- Purpose: a movable stop on a guide rail. It limits how far a spring-loaded slider travels in a hand exerciser.
- Rail (ABS, datum on its axis): 10 mm round, with two opposite flats 9 mm apart, which face at right angles to the outward direction. Each flat has pockets 4.8 mm long, 3.4 mm wide and 3.5 mm deep at 6.3 mm pitch, with 1.5 mm ribs between them.
- Slider: a channel of 5.3 mm radius round the rail, open on the outward side, where its edges end 5 mm from the axis. It pushes on the stop with 95 N along the rail.
- On one of its ends the slider has a nub on the inward side: 5 mm wide, 3 mm long, from 5.3 to 8 mm off the axis. The stop must work against either end.
- Fitted and removed from the outward side by hand, without tools, at 25 N or less, over and over. It must not come off while loaded.
- Sweat, soapy water.
- 100,000 a year, two per product.

Holding 95 N yet coming off at 25 N means that the thrust must not depend on the spring. Square-ended teeth, one in each jaw, bear on the pocket ribs: 95 N on about 10 mm² is 9 MPa. Each enters by 2.3 mm.

A 2 mm tail on each tooth lies under the slider's channel. The channel stops the tooth before it has risen half way, so a loaded clip stays on. Once the slider is drawn back, curved ramps on the teeth spread the jaws. I estimate a 14 N pull with the tab held by its edges, and 22 N if its flats are pinched; both need testing. Nothing keeps a hand off the flats, so the second sets the wall at 1.5 mm: the force goes with its cube, and a 1.7 mm wall would take about 20 and 32 N, the latter 7 N over the limit.

The spring is a hairpin loop with a 1.5 mm wall, which is also the finger tab. Acetal suits the repeated flexing, at an estimated 2.4% strain. The jaws are 2.5 mm long and their lips stand at least 7 mm apart, so the nub passes between them.

The outline draws straight along the rail's axis in a simple injection mould.

The part in FreeCAD (millimetres):

```python
"""Stop clip. Drawn about the rail's axis, z; the tab points along y."""

from math import atan2, cos, pi, radians, sin, sqrt, tan

import FreeCAD as App
import Part
from FreeCAD import Vector

DRAFT = 1
SLOPE = tan(radians(DRAFT / 2))
EDGE_R = 0.6  # blends the tab into the round
RAIL_D = 10
RAIL_FLAT = 4.5
JAW_W = 2.5
CLIP_WALL, CLIP_BORE = 1.5, RAIL_D - 0.3  # the jaws grip the rail
TAB_W, TAB_L, TAB_FROM, TAB_TOP, TAB_R = 6.5, 4.5, 5.7, 16, 3
JAW_GAP = 7
LIP_GAP = 9
LIP_Y = 6
TOOTH_H, TOOTH_W, TOOTH_RAMP, RAMP_R, TAIL_T = 2.3, 3.1, 51, 9, 0.5


def arc(centre, radius, start, end):
    """An arc in the plane of its centre, between two angles in radians."""
    points = [
        centre + Vector(radius * cos(a), radius * sin(a), 0)
        for a in (start, (start + end) / 2, end)
    ]
    return Part.Arc(*points).toShape()


def line(start, end):
    return Part.LineSegment(start, end).toShape()


def keyhole(radius, half, top, corner, slope):
    """A round with a tab on it, blended by EDGE_R, whose sides lean in by the slope."""
    wires = []
    for z in (0, TAB_L):
        inset = slope * z
        r, w, t, c, e = radius - inset, half - inset, top - inset, corner - inset, EDGE_R + inset
        # Centre of the blend, and the angle where it meets the round
        x = w + e
        y = sqrt((r + e) ** 2 - x**2)
        a = atan2(y, x)
        wires.append(Part.Wire([
            arc(Vector(0, 0, z), r, pi - a, 2 * pi + a),
            arc(Vector(x, y, z), e, pi + a, pi),
            line(Vector(w, y, z), Vector(w, t - c, z)),
            arc(Vector(w - c, t - c, z), c, 0, pi / 2),
            line(Vector(w - c, t, z), Vector(c - w, t, z)),
            arc(Vector(c - w, t - c, z), c, pi / 2, pi),
            line(Vector(-w, t - c, z), Vector(-w, y, z)),
            arc(Vector(-x, y, z), e, 0, -a),
        ]))
    return Part.makeLoft(wires, True, True)


def tapered(points, slope):
    """A prism on a convex, counterclockwise outline, whose sides lean in by the slope."""
    base = [Vector(x, y, 0) for x, y in points]
    count = len(base)
    top = []
    for i, p in enumerate(base):
        u = (p - base[i - 1]).normalize()
        v = (base[(i + 1) % count] - p).normalize()
        top.append(p + (v - u) * (slope * TAB_L / u.cross(v).z) + Vector(0, 0, TAB_L))
    outlines = [base[::-1], top]
    for i in range(count):
        j = (i + 1) % count
        outlines.append([base[i], base[j], top[j], top[i]])
    faces = [Part.Face(Part.makePolygon(o + [o[0]])) for o in outlines]
    return Part.Solid(Part.Shell(faces))


bore, jaw, lip, tip = CLIP_BORE / 2, JAW_GAP / 2, LIP_GAP / 2, RAIL_FLAT - TOOTH_H
throat = -sqrt(bore**2 - jaw**2)
flare = (lip - jaw) / (LIP_Y + throat)

# The jaws with their flared lips, under the hairpin loop
lips = tapered([
    (-lip - CLIP_WALL / 2, -LIP_Y),
    (lip + CLIP_WALL / 2, -LIP_Y),
    (jaw + CLIP_WALL, throat),
    (-jaw - CLIP_WALL, throat),
], SLOPE)
mouth_top, mouth_end = jaw + throat * flare, jaw + (TAB_TOP + throat) * flare
mouth = tapered(
    [(-mouth_end, -TAB_TOP), (mouth_end, -TAB_TOP), (mouth_top, 0), (-mouth_top, 0)],
    -SLOPE,
)
clip = (
    keyhole(bore + CLIP_WALL, TAB_W / 2, TAB_TOP, TAB_R, SLOPE)
    .fuse(lips)
    .cut(keyhole(bore, TAB_W / 2 - CLIP_WALL, TAB_TOP - CLIP_WALL, TAB_R - CLIP_WALL, -SLOPE))
    .cut(mouth)
)

# The jaws are narrower than the tab, which overhangs the slider
clip = clip.cut(
    Part.makeBox(TAB_TOP, TAB_TOP, TAB_L, Vector(-TAB_TOP / 2, TAB_FROM - TAB_TOP, JAW_W))
)

# A tooth in each jaw bears on a cross rib with its end. It rides out of the pocket on a ramp
# that eases as the spring's force grows, so the pull stays near 14 N
edge, run = TOOTH_W / 2, TOOTH_H / tan(radians(TOOTH_RAMP))
ramp_start, ramp_end = Vector(RAIL_FLAT, edge, 0), Vector(tip, edge - run, 0)
chord = ramp_end - ramp_start
ramp_centre = (ramp_start + ramp_end) * 0.5 + Vector(-chord.y, chord.x, 0) * sqrt(
    (RAMP_R / chord.Length) ** 2 - 0.25
)
tooth = tapered(
    [(tip, -edge), (RAIL_D, -edge), (RAIL_D, edge), (tip, edge)], SLOPE
).common(Part.makeCone(RAMP_R, RAMP_R - SLOPE * TAB_L, TAB_L, ramp_centre))

# Its tail lies under the slider's channel, which keeps it in while the slider presses on the clip. The tail is a wedge:
# the slider rides up its back, and its underside leads the tooth into the pocket
tail = Part.Face(Part.makePolygon([
    Vector(0, tip / 2, 0),
    Vector(0, RAIL_D / 2, 0),
    Vector(0, RAIL_D / 2, JAW_W),
    Vector(0, RAIL_FLAT, TAB_L),
    Vector(0, RAIL_FLAT - TAIL_T, TAB_L),
    Vector(0, tip, JAW_W),
    Vector(0, tip / 2, 0),
])).revolve(Vector(0, 0, 0), Vector(0, 0, 1), 360)
tooth = tooth.common(tail)

result = clip.fuse([tooth, tooth.mirror(Vector(0, 0, 0), Vector(1, 0, 0))]).removeSplitter()
Part.show(result)
```
